In a rover's sampling arm, this piece is the straight member between the shoulder's link block and the wrist's fork. Both are plastic and have round blind sockets, 22.25 mm in bore and 28 mm deep. The sockets face each other on one axis with their mouths 10 mm apart.

Distances from the bottom of the link block's socket:

- at 16 mm, one M4 screw enters from one side;
- at 51 mm, two M4 screws enter, one from that same side and one opposite.

The screws are 12 mm long and their heads seat 18 mm from the axis. They must hold the member against turning and pulling out. The shoulder's servo can put 3.1 N m into it in bending. Make it light, and safe in meltwater. 5 a year.

Two full sockets and the gap between them give the length: 28 + 10 + 28 = 66 mm. A 22 mm tube slides into the 22.25 mm bores with little play.

The wall comes from the threads, not from bending. At 3.1 N m a 22 × 4 mm tube sees 3,100 / 874 = 3.5 MPa, so a much thinner one would carry the load. But the screws need something to bite in, and 4 mm gives M4 nearly six turns without inserts or nuts. Their tips end 6 mm from the axis, inside the 14 mm bore, so the whole wall is used.

6063-T6 tube is a stock section that resists corrosion. It is sawn to length, then drilled and tapped through one wall at each of the three places.

CAD program (build123d, mm):

```python
"""Link tube."""

from functools import cache
from build123d import *

RIGHT = (-1, 0, 0)
LEFT = (1, 0, 0)
UP = (0, 0, 1)
CRANK_Z = 50
CLAMP_DROP = 3
CLAMP_SCREW_Z = 60
TUBE_D = 22
TUBE_WALL = 4
TUBE_SEAT = 28
SHOULDER_Z, LINK_L = -65, 148
FORK_ROOT = 75
FORK_SCREW = 62
BLOCK_X = (31, 63)
BLOCK_SCREW = 51
POST_TUBE_Z = SHOULDER_Z + FORK_ROOT - TUBE_SEAT
POST_TUBE_L = CRANK_Z - CLAMP_DROP + TUBE_SEAT - POST_TUBE_Z
LINK_TUBE_X = BLOCK_X[1] - TUBE_SEAT
LINK_TUBE_L = LINK_L - FORK_ROOT + TUBE_SEAT - LINK_TUBE_X


def at(origin, z_dir=UP, x_dir=None):
    """A place with its z axis along z_dir."""
    return Location(Plane(origin=origin, z_dir=z_dir, x_dir=x_dir))


def boss(points, along, d, length, mode=Mode.ADD):
    with Locations(*[at(p, along) for p in points]):
        Cylinder(d / 2, length, align=(Align.CENTER, Align.CENTER, Align.MIN), mode=mode)


def bore(points, along, d, depth):
    boss(points, along, d, depth, Mode.SUBTRACT)


TUBES = {
    "Post tube": (POST_TUBE_L, [(SHOULDER_Z + FORK_SCREW - POST_TUBE_Z, RIGHT), (CLAMP_SCREW_Z - POST_TUBE_Z, LEFT)]),
    "Link tube": (LINK_TUBE_L, [(BLOCK_SCREW - LINK_TUBE_X, LEFT), *((LINK_L - FORK_SCREW - LINK_TUBE_X, way) for way in (LEFT, RIGHT))]),
}


def arm_tube(name):
    length, holes = TUBES[name]
    with BuildPart() as part:
        with BuildSketch():
            Circle(TUBE_D / 2)
            Circle(TUBE_D / 2 - TUBE_WALL, mode=Mode.SUBTRACT)
        extrude(amount=length)
        for z, way in holes:
            bore([(0, 0, z)], way, 4, TUBE_D)
    return part.part


@cache
def make_link_tube():
    return arm_tube("Link tube")


result = make_link_tube()
```
